- Holds the floating rear bearings of a horizontal motor spindle. z runs rearwards from its front end; angles anticlockwise from the rear, 90° on top.
- Housing: 98 bore. Rear cover at z 68, with four M5 screws on an 85 circle from 45°.
- Sliding sleeve with the bearings: 71.97 outside, z 13 to 63, moves a few tenths along the axis. Oil enters it at 90°, z 36. An M4 countersunk screw at 292°, z 36, keeps it from turning.
- Eight springs, 8 across and 11 long as fitted, on a 62 circle, push the sleeve rearwards with 840 N in all.
- Shaft: 40 across.
- Oil arrives at 90° and drains at 270°, both on 85 at the rear. Spent oil must leave on both sides of each bearing.
- Motor leads up to 4 mm thick pass at 0°; an M4 earth screw is needed there.
- Radial load 100 N. 300 a year.

The load is small; guiding the sleeve and fitting the lines decide the shape. I turn it from C45 and grind the 97.98 outside and the 72 bore in one chucking, so they share an axis.

The floor is 11 thick. Pockets 8.5 across and 9 deep hold the springs upright, leaving 2 mm of steel under them and 2 mm of gap in front of the sleeve.

The wall is 13 mm, enough for a 4.2 oil duct and a 4.8 drain duct lengthwise. Three 2.5 mm cross holes at the bottom, at z 12.5, 36 and 64.5, drain ahead of, between and behind the bearings. They are drilled from outside and plugged.

For the leads I mill one side flat, 38.5 from the axis. That opens a channel 10.5 high under the housing bore and still leaves 2.5 mm beside the sleeve. The earth screw's thread goes into this flat.

The model, in FreeCAD:

```python
"""Rear carrier."""

import FreeCAD as App
import Part
from FreeCAD import Vector
from math import cos, radians, sin, tan

BACK_Z = 306
CARRIER_Z = 238
REAR_Z = 255
SEAT = 0.01
CARRIER_CIRCLE = 85
BACK_ANGLES = range(45, 360, 90)
RECESS = 0.75
REAR_OIL = 90
DRAIN = 270
DUCT_PLUG = (3.5, 2)
SPACER_ANGLE = 292
COUNTERSINK = 9.8
LEAD_FLAT = 38.5
EARTH_AT = (13, 5.5)
REAR_WIDTH = 14
SPACER_W = 10
REAR_SET = 2 * REAR_WIDTH + SPACER_W
SLIDER_D = 72
SLIDER_LIP = 4
SPRING_CIRCLE = 62
SPRING_ANGLES = range(0, 360, 45)
SPRING_D = 8
SPRING_L = 11
SPRING_GAP = 2
JACKET_D = 98
CARRIER_L = BACK_Z - CARRIER_Z
SLIDER_Z = REAR_Z - SLIDER_LIP


def polar(d, angle, z=0):
    return Vector(d / 2 * cos(radians(angle)), d / 2 * sin(radians(angle)), z)


def aft(circle, angles, z):
    """Mouths of holes in a face that looks rearwards."""
    return [(polar(circle, a, z), Vector(0, 0, 1)) for a in angles]


def rim(d, angles, *stations):
    """Mouths of radial holes."""
    return [(polar(d, a, z), polar(2, a)) for a in angles for z in stations]


def chamfered(rows):
    """The corners (radius, z) of a turned outline."""
    corners, points = [Vector(d / 2, 0, z) for d, z, *_ in rows], []
    for k, (corner, row) in enumerate(zip(corners, rows)):
        sides = corners[k - 1], corners[(k + 1) % len(rows)]
        points += [corner + (side - corner).normalize() * row[2] for side in sides] if row[2:] else [corner]
    return points


def turned(outside, inside):
    """Revolves the half section between two outlines."""
    points = chamfered(outside + inside[::-1])
    section = Part.Face(Part.makePolygon(points + points[:1]))
    return section.revolve(Vector(0, 0, 0), Vector(0, 0, 1), 360)


def holes(mouths, d, depth, tap=None, point=140, sink=0):  # tap: (diameter, pitch, depth)
    """Holes with their drill points and threads, as solids to cut."""
    tools = []
    for mouth, out in mouths:
        down = out * -1
        tools.append(Part.makeCylinder(d / 2, depth, mouth, down))
        if tap:
            tools.append(Part.makeCylinder(tap[0] / 2, tap[2], mouth, down))
        if sink:
            tools.append(Part.makeCone(sink / 2, 0, sink / 2, mouth, down))
        if point < 180:
            tools.append(Part.makeCone(d / 2, 0, d / 2 / tan(radians(point / 2)), mouth + down * depth, down))
    return tools


def plain(d, length, edge=0.3):
    return [(d, 0, edge), (d, length, edge)]


def plugged(mouths, depth, plug=DUCT_PLUG):
    """Cross holes, and the reamed seats on which their plugs stop."""
    return [holes(mouths, plug[0] - 1, depth, point=118), holes(mouths, *plug, point=118)]


def spacer_screw_hole(d, z):
    """M4 for the spacer screw."""
    return holes(rim(d, [SPACER_ANGLE], z), 3.3, 24, (4, 0.7, 22), 118, COUNTERSINK)


def recesses(mouths):
    """O-ring recesses."""
    return holes(mouths, 7.2, RECESS, point=180)


def tapped_m5(mouths):
    """M5 holes."""
    return holes(mouths, 4.2, 13, (5, 0.8, 10.5))


CARRIER_FLOOR, CARRIER_FEED = SLIDER_Z - SPRING_GAP - CARRIER_Z, REAR_Z + REAR_SET / 2 - CARRIER_Z
CARRIER_OUT = plain(JACKET_D - 2 * SEAT, CARRIER_L, 0.5)
CARRIER_IN = [(43, 0, 0.5), (43, CARRIER_FLOOR), (SLIDER_D, CARRIER_FLOOR), (SLIDER_D, CARRIER_L, 0.5)]
CARRIER_AFT = [
    # spring pockets
    holes(aft(SPRING_CIRCLE, SPRING_ANGLES, CARRIER_FLOOR), SPRING_D + 0.5, SPRING_L - SPRING_GAP, point=180),
    # oil duct
    holes(aft(CARRIER_CIRCLE, [REAR_OIL], CARRIER_L), 4.2, CARRIER_L - CARRIER_FEED + 2),
    # drain duct
    holes(aft(CARRIER_CIRCLE, [DRAIN], CARRIER_L), 4.8, CARRIER_L - CARRIER_FLOOR - 1),
    tapped_m5(aft(CARRIER_CIRCLE, BACK_ANGLES, CARRIER_L)),
    recesses(aft(CARRIER_CIRCLE, [REAR_OIL, DRAIN], CARRIER_L)),
]
CARRIER_PLUGS = rim(JACKET_D, [REAR_OIL], CARRIER_FEED) + rim(JACKET_D, [DRAIN], CARRIER_FLOOR + 1.5, CARRIER_FEED, CARRIER_L - 3.5)  # a drain at each side of each bearing
CARRIER_CROSS, CARRIER_LOCK = plugged(CARRIER_PLUGS, 14), spacer_screw_hole(JACKET_D, CARRIER_FEED)
# M4 for the earth screw
EARTH_HOLE = holes([(Vector(LEAD_FLAT, *EARTH_AT), Vector(1, 0, 0))], 3.3, 11, (4, 0.7, 9))

carrier = turned(CARRIER_OUT, CARRIER_IN)
# channel for the leads
carrier = carrier.cut(Part.makeBox(JACKET_D, JACKET_D, CARRIER_L, Vector(LEAD_FLAT, -JACKET_D / 2, 0)))
for tools in [*CARRIER_AFT, *CARRIER_CROSS, CARRIER_LOCK, EARTH_HOLE]:
    carrier = carrier.cut(tools)

result = carrier
Part.show(result)
```
